This tank holds 10 litres of pesticide under a spray drone, and carries the battery and pump.

Datum: the drone's centre, at the height of the outlet's face; y points to the filler end.

- Legs: four clamp faces at x ±129, y ±60, z 102, leaning 18.5 degrees, on which the tank rests.
- Frame plate above: z 251.
- Battery: 146 by 210 by 90 mm, centred at y -23, on a tray at z 130 fixed at (±62, -112), (±62, 74) and (0, 74). It leaves toward -y after a 16 mm lift.
- Strap anchors: (±104, -25) and (±104, 17), z 159.
- Pump plate below: (±32, -142) and (±32, -104), z 47.
- Outlet: 34 mm hole at y 50, facing down.
- Filler: 68 mm hole at y 200, z 176, tilted 30 degrees outward.
- Contents, battery and pump weigh about 15 kg, tripled in a hard landing.
- Sun, pesticides; 300 a year.

A closed hollow with a deep well in its top, at 300 a year, suits rotational moulding: one cheap mould, no core. HDPE resists the chemicals and lets the necks be welded in. It must be a grade stabilised against sunlight, which makes plain HDPE brittle.

The wall is 3 mm and the outward edges are rounded to 7 mm, so that powder covers them evenly. The program leaves the inward corners sharp, such as those round the well's floor, and moulded like that the wall would come out thin there and could crack. In the mould they are outward edges, which are easily rounded, so a note on the mould's drawing asks for 3 mm on all of them; the battery's tray still lies flat. The well's floor is 152 by 217 mm, which leaves the battery about 3 mm all round, and its sides lean out by 18 degrees to release the mould. Two beads, 5 mm deep, stiffen that floor. The front rim has a notch, and a recess below makes way for the pump. The notch goes down to the well's floor at z 130, so that rain and spilt pesticide run out. If it ended 8 mm higher, they would stand in the well and wet the battery, whose underside lies only 6 mm above that floor. The two beads still hold a little, below the floor and clear of the battery.

The tank rests on the leg clamps, in four pockets in its flanks, so its weight presses on them and doesn't pull on screws. In a hard landing they take about 120 N each on average, with more at the filler end.

All 17 fixing points are blind pockets, 5.6 mm wide and 9.5 deep, for heat-set inserts. The wall runs unbroken behind them, so no screw can leak.

CAD program (build123d, mm):

```python
"""Tank. Here z counts from the ground, so the brief's z 0 lies at 221."""

import functools
import math
from build123d import *

LEG_SPLAY = 18.5
LEG_Y = 60
SKID_X = 277
SKID_Z = 13
TANK_CLAMP_Z = 336
TANK_CLAMP_REACH = 42


def leg_x(z):
    return SKID_X - (z - SKID_Z) * math.tan(math.radians(LEG_SPLAY))


TANK_WALL, TANK_EDGE = 3, 7
TANK_HALF, TANK_NOSE, TANK_TAIL, TANK_WAIST, TANK_TOP = 141, -160, 258, 312, 380
PUMP_SEAT_Z, SUMP_Z, WELL_Z = 268, 221, 351
WELL_HALF, WELL_FRONT, WELL_BACK = 76, -131, 86
OUTLET_Y = 50
OUTLET_HOLE = 34
FILLER_AT, FILLER_TILT = (0, 200, 397), 30
FILLER_HOLE = 68
INSERT_HOLE = 5.6
POCKET_DEPTH = 9.5
PUMP_PLATE_HOLES = tuple((x, y) for x in (-32, 32) for y in (-142, -104))
TRAY_X, TRAY_FRONT, TRAY_BACK = 62, -112, 74  # three inserts at the well's far end
TRAY_HOLES = (*((x, TRAY_FRONT) for x in (-TRAY_X, TRAY_X)), *((x, TRAY_BACK) for x in (-TRAY_X, 0, TRAY_X)))
BEAD_X, BEAD_W, BEAD_DEPTH, BEAD_FRONT, BEAD_BACK = 38, 12, 5, -100, 56  # two beads stiffen the well's floor
LOOP_X = 104
LOOP_Y = -4
LOOP_SPAN = 42
UP, DOWN = (0, 0, 1), (0, 0, -1)
STANDING = (Align.CENTER, Align.CENTER, Align.MIN)


def rods(points, along, d, length, mode=Mode.ADD):
    """Round bosses from the points, in the part that is being built."""
    with Locations(*[Plane(p, z_dir=along) for p in points]):
        Cylinder(d / 2, length, align=STANDING, mode=mode)


def holes(points, along, d, depth):
    rods(points, along, d, depth, Mode.SUBTRACT)


def facet(azimuth, elevation, point):
    """A flat of a moulded body: where its outward normal points, and a point on it."""
    a, e = math.radians(azimuth), math.radians(elevation)
    return Plane(point, z_dir=(math.cos(a) * math.cos(e), math.sin(a) * math.cos(e), math.sin(e)))


def both_sides(facets):
    return facets + [(180 - a, e, (-p[0], p[1], p[2])) for a, e, p in facets if abs(a) != 90 and abs(e) != 90]


def faceted(facets, inset):
    """The block that the facets bound, each moved in by inset."""
    with BuildPart() as block:
        Box(2000, 2000, 2000)
        for row in facets:
            split(bisect_by=facet(*row).offset(-inset), keep=Keep.BOTTOM)
    return block.part.solid()


def rounded(core, radius):
    """A faceted core grown by the radius, so that its outward edges are round; inward corners stay sharp."""
    return core.offset_3d([], radius, kind=Kind.ARC).solid()


def leg_place(side, y, z):
    """On a leg's axis at that height: z up the leg, x outward."""
    return Pos(side * leg_x(z), y, z) * Rot(0, 0, 90 - 90 * side) * Rot(0, -LEG_SPLAY, 0)


LEGS = [(side, end) for side in (1, -1) for end in (-1, 1)]
TANK_SEATS = [leg_place(side, end * LEG_Y, TANK_CLAMP_Z) * Pos(-TANK_CLAMP_REACH, 0, 0) * Rot(180, 0, 0) for side, end in LEGS]
PUMP_SEATS = [Pos(x, y, PUMP_SEAT_Z) * Rot(180, 0, 0) for x, y in PUMP_PLATE_HOLES]
TRAY_SEATS = [Pos(x, y, WELL_Z) for x, y in TRAY_HOLES]
LOOP_SEATS = [Pos(x, LOOP_Y + y, TANK_TOP) for x in (-LOOP_X, LOOP_X) for y in (-LOOP_SPAN / 2, LOOP_SPAN / 2)]
INSERT_SEATS = TANK_SEATS + PUMP_SEATS + TRAY_SEATS + LOOP_SEATS  # z points out of the tank
FILLER = Pos(FILLER_AT) * Rot(-FILLER_TILT, 0, 0)


def clamp_pocket(side, y):
    """The facets of a recess in the tank's flank, whose roof bears on a tank clamp."""
    x, z = leg_x(TANK_CLAMP_Z), TANK_CLAMP_Z
    out = 90 - 90 * side
    return [(180 - out, 90 - LEG_SPLAY, (side * x, y, z)), (180 - out, 8, (side * 117, y, TANK_WAIST)),
            (90, 8, (0, y + 15, TANK_WAIST)), (-90, 8, (0, y - 15, TANK_WAIST)),
            (out, 0, (side * 200, y, 0)), (0, -90, (0, 0, 200))]


@functools.cache
def tank_core():
    """The tank's flats, one edge radius under its skin."""
    nose, tail = (87, TANK_NOSE, TANK_WAIST), (TANK_HALF, 150, TANK_WAIST)
    belly = both_sides([
        (0, 2, (TANK_HALF, 0, TANK_WAIST)), (0, -48, (TANK_HALF, 0, TANK_WAIST)), (0, 30, (TANK_HALF - 1, 0, 342)), (0, 90, (0, 0, TANK_TOP)),
        (-90, 2, nose), (-90, -40, (0, TANK_NOSE, 304)), (-90, 82, (0, TANK_NOSE, 369)),
        (-41, 2, nose), (-41, -24, nose), (-41, 42, (113, -128, 352)),
        (0, -90, (0, 0, SUMP_Z)), (-90, -85, (0, 15, SUMP_Z)), (90, -80, (0, 85, SUMP_Z)),
        (28, 2, tail), (28, -14, tail), (90, 2, (0, TANK_TAIL, TANK_WAIST)), (90, -30, (0, TANK_TAIL, TANK_WAIST)),
        (90, 78, (0, 60, TANK_TOP)),  # the far end
    ])
    chin = both_sides([(0, -3, (53, 0, 300)), (-90, -1.5, (0, TANK_NOSE + 2, TANK_WAIST)), (0, 90, (0, 0, 330)), (90, 0, (0, -100, 0)), (0, -90, (0, 0, 240))])
    hump = both_sides([(0, 8, (74, 0, 350)), (-90, 18, (0, WELL_BACK + 4, WELL_Z)), (0, 90, (0, 0, 424)), (90, 90 - FILLER_TILT, FILLER_AT),
                       (90, 4, (0, TANK_TAIL - 4, 330)), (40, 6, (50, TANK_TAIL - 4, 330)), (0, -90, (0, 0, TANK_WAIST))])
    well = both_sides([(0, -90, (0, 0, WELL_Z)), (0, -18, (WELL_HALF, 0, WELL_Z)), (-90, -18, (0, WELL_FRONT, WELL_Z)),
                       (90, -18, (0, WELL_BACK, WELL_Z)), (0, 90, (0, 0, 460))])
    pump_bay = [(0, 90, (0, 0, PUMP_SEAT_Z)), (90, 20, (0, -88, PUMP_SEAT_Z)), (0, -90, (0, 0, 150))]
    notch = both_sides([(0, -90, (0, 0, WELL_Z)), (0, -35, (13, 0, WELL_Z)), (90, 0, (0, -100, 0)), (0, 90, (0, 0, 400))])  # drains the well
    beads = [[(0, -90, (0, 0, WELL_Z - BEAD_DEPTH)), (0, 90, (0, 0, 400)), (-90, -20, (0, BEAD_FRONT, WELL_Z)), (90, -20, (0, BEAD_BACK, WELL_Z)),
              (0, -20, (x + BEAD_W / 2, 0, WELL_Z - BEAD_DEPTH)), (180, -20, (x - BEAD_W / 2, 0, WELL_Z - BEAD_DEPTH))] for x in (-BEAD_X, BEAD_X)]
    with BuildPart() as core:
        add([faceted(belly, TANK_EDGE), faceted(chin, TANK_EDGE), faceted(hump, TANK_EDGE)])
        for recess in [well, pump_bay, notch, *beads] + [clamp_pocket(side, end * LEG_Y) for side, end in LEGS]:
            add(faceted(recess, -TANK_EDGE), mode=Mode.SUBTRACT)
    return core.part.solid()


@functools.cache
def tank_skin():
    """Its inward corners are sharp here; the mould's drawing asks for 3 mm on them."""
    return rounded(tank_core(), TANK_EDGE)


def tank_room():
    return rounded(tank_skin(), -TANK_WALL)


@functools.cache
def insert_pocket():
    """From the tank's skin at z = 0."""
    with BuildPart() as pocket:
        rods([(0, 0, 0)], DOWN, INSERT_HOLE, POCKET_DEPTH)
    return pocket.part


@functools.cache
def insert_boss():
    """The wall that builds up over a pocket's pin."""
    with BuildPart() as boss:
        rods([(0, 0, -1)], DOWN, INSERT_HOLE + 2 * TANK_WALL, POCKET_DEPTH + TANK_WALL - 1)
        fillet(boss.edges().sort_by(Axis.Z)[0], TANK_WALL)
    return boss.part


@functools.cache
def make_tank():
    with BuildPart() as tank:
        add(tank_skin())
        add(tank_room(), mode=Mode.SUBTRACT)
        holes([(0, OUTLET_Y, SUMP_Z)], UP, OUTLET_HOLE, TANK_WALL + 1)
        with Locations(FILLER):
            Cylinder(FILLER_HOLE / 2, 2 * TANK_WALL + 2, mode=Mode.SUBTRACT)
        add([seat * insert_boss() for seat in INSERT_SEATS])
        add([seat * insert_pocket() for seat in INSERT_SEATS], mode=Mode.SUBTRACT)
    return tank.part


result = make_tank()
```
